Under the seat of a salon chair, a steel socket 45 mm across receives the lifting column and is welded into a carrier plate; this part has to hold the socket's lower end as well, by tying it to two steel rails. The rails are 10 mm thick, 144 mm apart inside, with the socket midway between them, and their flat lower edges lie 28 mm below the carrier's middle plane and run on for at least 90 mm ahead of and behind the socket. The socket leans 4 degrees fore and aft from square to those edges, the column puts up to 272 N m of fore-and-aft bending into it, and the shop needs 600 a year.

The socket is held at two heights, so the bending becomes a pair of opposite forces. A 6 mm plate laid against the rails' lower edges has its middle 31 mm below the carrier's, and the force in it is 272 / 0.031 = 8.8 kN, in its own plane.

That suits a flat plate, laser cut from S355 and welded on. It is 152 mm wide, so it laps each rail by 4 mm and leaves 6 mm of the rail's edge as a ledge for a 5 mm fillet weld.

Along the rails it measures 80 mm. Treated as a beam across the 144 mm gap, it sees 8,800 x 144 / 4 = 317 N m. Beside the hole 5,200 mm³ of section is left, which gives 61 MPa.

The hole is 45.8 mm. A 45 mm socket leaning 4 degrees through 6 mm of plate needs 45.5 mm. The corners are rounded to 4 mm.

The model, in OpenSCAD:

```openscad
// Socket brace.

$fn = 96;

PLATE = 6;
SOCKET_D = 45;
BRACE_W = 152;  // ties the socket's foot to the rails
BRACE_L = 80;
CORNER_R = 4;
eps = 0.01;

difference() {
    linear_extrude(PLATE)
        offset(r = CORNER_R)
            square([BRACE_W - 2 * CORNER_R, BRACE_L - 2 * CORNER_R], center = true);

    translate([0, 0, -eps])
        cylinder(d = SOCKET_D + 0.8, h = PLATE + 2 * eps);
}
```
